Fourteen magnets spin round a drone motor's stator. This part carries them and leads their flux from each pole to the next. Heights count from the magnets' lower end.

- The magnets form a circle 38.94 mm across outside, and are 16 mm long. Each is about 7.4 mm wide and works at about 1.1 T.
- Above them, from 16 to 20 mm, an aluminium bell enters with a spigot of 38.94 mm. Its rim over that is 43 mm across.
- A fixed cup ends 3.5 mm below the magnets.
- Peak torque is 0.8 N m, and top speed 6,000 rpm.
- It works in damp air, and imbalance shakes the sensors above.
- The need is 600 a year.

The ring has to be magnetic and round, so it is turned and bored from free-cutting steel tube. Nickel plating keeps off rust.

Its wall follows from the flux. Each magnet sends half its flux each way round, through a ring 21 mm long: 1.1 T × 3.7 × 16 / (2 × 21) = 1.55 T. Mild steel begins to saturate a little above that. With a 1.5 mm wall it would be 2.1 T, and field would leak out and torque would drop. So the wall is 2 mm, which takes the outside to 43 mm, flush with the bell.

A 39 mm bore leaves 0.03 mm all round for glue, on magnets and spigot alike. One straight bore puts both on the same axis, which helps the balance. On the 4 mm spigot 0.8 N m is only about 0.1 MPa in the glue.

The ring is 21 mm long and reaches 1 mm below the magnets, to guard their ends. All edges are chamfered by 0.3 mm.

The part in CadQuery (millimetres):

```python
"""Flux ring. The magnets' lower end lies at z = 28.5."""

import cadquery as cq

FLUX_BORE = 39
MOTOR_D, FLUX_Z, FLUX_TOP = 43, 27.5, 48.5

result = (
    cq.Workplane("XY", origin=(0, 0, FLUX_Z))
    .circle(MOTOR_D / 2)
    .circle(FLUX_BORE / 2)
    .extrude(FLUX_TOP - FLUX_Z)
    .edges("%CIRCLE")
    .chamfer(0.3)
)
```
